When the robot travels, a lashing strap is looped over a fixed point on the side of its arm. That point is this part.
- It stands square on the flat outer side of a painted mild steel tube, 25 × 50 mm with 2 mm walls. The tube is closed, so nothing can be reached from inside.
- The strap is 10 mm wide, must drop on by hand and must not slip off the end.
- Pull: 500 N, square to the stud.
- Gloves and cables brush past it, so no sharp outer rim.
- It lives outdoors with the arm, 25 a year.

A closed 2 mm tube offers no room for a nut and little for a thread, so the stud is welded on. That makes it mild steel like the tube, painted together with it.

It is turned from bar in one go: a 12 mm shank, 15 mm long, and an 18 mm head that stands 3 mm proud all round to keep it on. The head's outer edge has a 2 mm chamfer for gloves and cables.

The weld round the shank's foot takes up about 3 mm of its length. A 12 mm long shank would leave 9 mm, 1 mm too little for the 10 mm strap; at 15 mm the strap has 2 mm to spare.

With the strap hard against the head, 500 N × 15 mm bends the shank to 44 MPa at most. The tube's thin wall is the weaker side, which is why I keep the stud short. The strap's middle then pulls 10 mm out from the wall: 500 N × 10 mm = 5000 N mm. Even if only a strip as wide as the weld's foot, 18 mm, took that, half to either side, it would bend to 2500 / (18 × 2² / 6) = 208 MPa, and mild steel yields at 235 MPa.

The part in build123d (millimetres):

```python
"""Strap stud."""

from build123d import *

def outline(corners):
    """A closed outline through corners (x, y) or (x, y, radius)."""
    with BuildSketch(mode=Mode.PRIVATE) as sketch:
        with BuildLine():
            Polyline([c[:2] for c in corners], close=True)
        make_face()
        for x, y, radius in [c for c in corners if len(c) > 2 and c[2]]:
            fillet(sketch.vertices().sort_by_distance((x, y, 0))[0], radius)
    return sketch.sketch


with BuildPart() as stud:
    with BuildSketch(Plane.XZ):
        add(outline([(0, 0), (6, 0), (6, 15), (9, 15), (9, 21), (7, 23), (0, 23)]))
    revolve(axis=Axis.Z)

result = stud.part
```
